Users of a microplate shaker also want to shake 96 loose 0.2 ml tubes. This insert carries them in the plate's place.

- Fits a nest for standard plates: 127.76 × 85.48 mm footprint, loaded from above.
- Two sprung tabs face its long sides, 86 mm apart at the nest floor and 85.7 mm apart 11 mm up. They should hold it. Four leaf springs push low on the left and front sides, 4 N each.
- 8 × 12 positions at 9 mm, the first 14.38 and 11.24 mm from the edges.
- Tubes taper at 17° and are 5.6 mm across under the collar. They push in and pull out by hand, and must stay in at 3.2 g.
- Weigh about as much as a filled plate, 75 to 90 g, because the shaker's balance is set for such a block with 96 filled tubes in it.
- Survive the autoclave at 121 °C.
- We need 3,000 a year.

Autoclaving and a soft grip on the tubes both point to silicone, pressed in a mould with 96 tapered pins.

Each hole has the tube's 17° cone and is 11.5 mm deep, but its mouth is 5.4 mm. The tube's own 5.6 mm leaves nothing to squeeze: the collar lands on the top just as the cones meet, so only its weight keeps the tube in. At 3.2 g the slope lifts it with 3.2 × sin 8.5° = 0.47 of its weight, against cos 8.5° = 0.99 holding it down. At 5.4 mm the tube wedges lightly with its collar 0.7 mm above the top, and holds by friction. Silicone on polypropylene has a friction of about 0.5, and the cone needs only tan 8.5° = 0.15 to stay wedged. Pushed in with 1 N, the tube takes 1 × (0.5 − 0.15) / (0.5 + 0.15) = 0.5 N to pull out, while 3.2 g on a full tube of 0.4 g is only 0.013 N.

A solid block 13.5 mm high would weigh 156 g, far over the limit. I hollow it from below, leaving a 3.5 mm top, 3.5 mm side walls and a 1.5 mm wall round each hole. That brings it to 78 g. The 96 cones reach down to the nest floor, so pushing in a tube does not make the top sag.

The foot keeps the standard footprint, so it enters the nest as a plate does. The long sides lean out to 86.2 mm at the top. At 11 mm up the block is about 0.4 mm wider than the space between the tabs, so they press on it, and friction keeps it in the nest.

The model, in CadQuery:

```python
"""Tube block."""

import math
import cadquery as cq

BLOCK_L, BLOCK_W, BLOCK_H = 127.76, 85.48, 13.5
BLOCK_TOP_W = 86.2  # its long sides lean out against the tabs
WELL_PITCH, WELL_D, WELL_DEPTH, WELL_CONE = 9, 5.4, 11.5, 17  # the mouth is 0.2 under the tube's 5.6, for grip
BLOCK_WALL, WELL_WALL = 3.5, 1.5  # hollow from below, to the mass of a filled microplate

slope, hollow = math.tan(math.radians(WELL_CONE / 2)), BLOCK_H - BLOCK_WALL

bottom = cq.Sketch().rect(BLOCK_L, BLOCK_W).vertices().fillet(1.6)
top = cq.Sketch().rect(BLOCK_L, BLOCK_TOP_W).vertices().fillet(1.6)
block = (
    cq.Workplane("XY")
    .placeSketch(bottom, top.moved(cq.Location(cq.Vector(0, 0, BLOCK_H))))
    .loft(ruled=True)
)

opening = (
    cq.Sketch()
    .rect(BLOCK_L - 2 * BLOCK_WALL, BLOCK_W - 2 * BLOCK_WALL)
    .vertices()
    .fillet(3)
)
block = block.cut(cq.Workplane("XY").placeSketch(opening).extrude(hollow, taper=2))

post = cq.Solid.makeCone(
    WELL_D / 2 + WELL_WALL - BLOCK_H * slope,
    WELL_D / 2 + WELL_WALL - BLOCK_WALL * slope,
    hollow,
)
posts = (
    cq.Workplane("XY")
    .rarray(WELL_PITCH, WELL_PITCH, 12, 8)
    .eachpoint(lambda loc: post.moved(loc))
)

well = cq.Solid.makeCone(WELL_D / 2 - WELL_DEPTH * slope, WELL_D / 2, WELL_DEPTH)
wells = (
    cq.Workplane("XY", origin=(0, 0, BLOCK_H - WELL_DEPTH))
    .rarray(WELL_PITCH, WELL_PITCH, 12, 8)
    .eachpoint(lambda loc: well.moved(loc))
)

result = block.union(posts).cut(wells)
```
